At the rear of a weaving slide, a pleated cover folds and stretches over a stepper motor. Something must hold the cover's last frame and close the end against dust and spatter.

Datum is the motor's axis. The motor is 42 mm square, with four through holes for M3 on a 31 mm square; its screws go in from the rear and on into the part ahead of the motor. The cover's frame is 78 mm wide outside and runs from 12 mm below the axis to 31 above. Its opening is 62 mm wide and reaches 25 mm above the axis, and it has no bottom side. It will be glued on. The motor's lead leaves from its underside and must stay free.

The load is only the cover's light pull, back and forth with each weave. 150 a year.

A flat plate behind the motor can share the motor's own four screws, so it needs no bracket. With so little load, 2 mm of 5052-H32 is enough. It is laser-cut, tumbled and anodised.

The upper part follows the frame's outside, 78 mm wide and up to 31 mm above the axis, which gives the glue the frame's full width on three sides. Below the frame the plate narrows to the motor's 42 mm and ends level with its underside, 21 mm below the axis, so the lead can drop away freely.

Four 3.4 mm holes on the 31 mm square pass the M3 screws. The corners are rounded by 2 mm, since hands and leads pass here.

The model, in build123d:

```python
"""End plate."""

from build123d import *

BED_X = 21
CASE_BOTTOM = -12
NEMA17 = [(x, z) for x in (-15.5, 15.5) for z in (-15.5, 15.5)]
END_T = 2
BELLOWS_X = 39
BELLOWS_TOP = 31
CLEARANCE = {3: 3.4, 4: 4.5, 5: 5.5, 6: 6.6}
RIGHT = (1, 0, 0)
FRONT = (0, -1, 0)
BACK = (0, 1, 0)
BELOW = (Align.CENTER, Align.CENTER, Align.MAX)
CUT = Mode.SUBTRACT


def front(y):
    return Plane.XZ.offset(-y)


def seat(point, way, x_dir=None):
    """A place whose z looks along way."""
    return Plane(point, x_dir=x_dir or (BACK if way[0] else RIGHT), z_dir=way).location


def on(way, points):
    return Locations(*[seat(p, way) for p in points])


def polygon(plane, corners):
    """A corner with a third number is rounded by it."""
    with BuildSketch(plane) as sketch:
        Polygon(*[c[:2] for c in corners], align=None)
        for u, v, r in (c for c in corners if len(c) == 3):
            fillet(sketch.vertices().sort_by_distance((u, v, 0))[0], r)
    return sketch.sketch


def hole(d, depth, lead=0):
    Cylinder(d / 2, depth, align=BELOW, mode=CUT)
    if lead:
        Cone(d / 2, d / 2 + lead, lead, align=BELOW, mode=CUT)


with BuildPart() as plate:
    half = [(BED_X, -BED_X, 2), (BELLOWS_X, CASE_BOTTOM, 2), (BELLOWS_X, BELLOWS_TOP, 2)]
    extrude(polygon(front(0), half + [(-c[0], *c[1:]) for c in half[::-1]]), END_T, BACK)
    with on(FRONT, [(x, 0, z) for x, z in NEMA17]):
        hole(CLEARANCE[3], END_T)

result = plate.part
```
